This is the lower structural plate of a 23 kg quadcopter. It joins four arms, the landing gear and the payload rails. Datum: the aircraft's centre, y to the rear.
- Arms at 45, 135, 225 and 315 degrees. Each has clamps at radii 66 and 122, with M4 through-bolts 22.5 and M3 screws 12 either side of the arm's axis.
- Rail hangers: M4 at (±52.4, ±102.2).
- Battery socket: body 30 x 14 at (0, -96), M4 at ±23 beside it.
- Power board: M3 at (±44, 0) and (0, 44).
- Cable glands, whose nuts (18 across flats) stand up through the plate: (±92, -16), (92, 16), (0, -124), (-30, -124).
- Metal bushes, 7.2 outside, bear on the underside at every M4 place.
- Room: shell walls 226 x 288 apart, corners cut at 45 degrees 131 from the centre, ends narrowing to 125.
- A hard landing puts up to 3 kN in one bolt.
- Damp air; 120 a year.

Everything that meets this plate is flat and bolted through, so it can be a flat sheet: 6061-T6, 2 mm, laser cut and then anodised against the damp. There is no bend and no tapped hole.

The bolts clamp the sheet between the arm clamps and the bushes, so it is mainly squeezed there. Under a bush, 3 kN on a ring of 7.2 by 4.5 mm (25 mm²) is about 120 MPa, half of what the alloy yields at.

The outline follows the shell's walls at 223 x 285 mm, which leaves at least 1.5 mm all round. M4 holes are 4.5 and M3 holes 3.4, enough play for the 22 M4 and 19 M3 screws to find their places. The gland holes are 26, because a nut of 18 across flats measures 20.8 over its corners. The socket passes a 31 x 15 opening. A 64 x 56 window at the rear and a 52 mm hole in the middle, where nothing is fixed, save about 30 g.

CAD program (build123d, mm):

```python
"""Frame plate."""

from build123d import *

ARM_ANGLES = (45, 135, 225, 315)
CLEAR = {3: 3.4, 4: 4.5, 5: 5.5}  # clearance holes
SIDES = (1, -1)
PLATE_T = 2
CLAMP_BOLT = 22.5
CLAMP_STATIONS = (66, 122)
SEAT_SCREW = 12
TUB, TUB_CORNER = ((115, 73), (72, 116), (64, 146)), 10  # a quarter of the lower shell's floor
FRAME_INSET = 3.5
GLANDS = ((92, -16), (-92, -16), (0, -124), (92, 16), (-30, -124))
SOCKET_AT = (0, -96)
SOCKET_SIZE = (30, 14)
SOCKET_BOLT = 23
PDB_HOLES = ((44, 0), (-44, 0), (0, 44))
HANGER_SPAN = 18  # between its two top screws


def turned_by(point, angle):
    return tuple(Vector(*point).rotate(Axis.Z, angle))[:2]


def four_ways(x, y):
    return [(sx * x, sy * y) for sx in SIDES for sy in SIDES]


def mirrored_outline(half):
    return [*half, *[(-x, y) for x, y in reversed(half) if x]]


def at_clamps(offset, stations=CLAMP_STATIONS):
    """A pair of places at each root clamp, arm by arm."""
    return [turned_by((r, s * offset), a) for a in ARM_ANGLES for r in stations for s in SIDES]


SEAT_BOLTS, CLAMP_BOLTS = (at_clamps(CLAMP_BOLT, [r]) for r in CLAMP_STATIONS)
(HANGER_X, HANGER_Y), FOOT_TOE = CLAMP_BOLTS[:2]
HANGER_SCREWS = four_ways(HANGER_X - HANGER_SPAN, HANGER_Y)
SOCKET_SCREWS = [(SOCKET_AT[0] + s * SOCKET_BOLT, SOCKET_AT[1]) for s in SIDES]


def tub_plan(inset=0.0):
    with BuildSketch() as plan:
        Polygon(*mirrored_outline([*[(x, -y) for x, y in reversed(TUB)], *TUB]), align=None)
        fillet(plan.vertices(), TUB_CORNER)
        if inset:
            offset(amount=-inset)
    return plan.sketch


BUSHED = CLAMP_BOLTS + SEAT_BOLTS + HANGER_SCREWS + SOCKET_SCREWS


def floor_openings(bolt, gland):
    with BuildSketch() as openings:
        with Locations(*BUSHED):
            Circle(bolt / 2)
        with Locations(*GLANDS):
            Circle(gland / 2)
        with Locations(SOCKET_AT):
            RectangleRounded(SOCKET_SIZE[0] + 1, SOCKET_SIZE[1] + 1, 3.5)
    return openings.sketch


with BuildPart() as plate:
    with BuildSketch():
        add(tub_plan(FRAME_INSET))
        add(floor_openings(CLEAR[4], 26), mode=Mode.SUBTRACT)
        with Locations(*PDB_HOLES, *at_clamps(SEAT_SCREW)):
            Circle(CLEAR[3] / 2, mode=Mode.SUBTRACT)
        with Locations((0, 96)):
            RectangleRounded(64, 56, 10, mode=Mode.SUBTRACT)
        Circle(26, mode=Mode.SUBTRACT)
    extrude(amount=PLATE_T)

result = plate.part
```
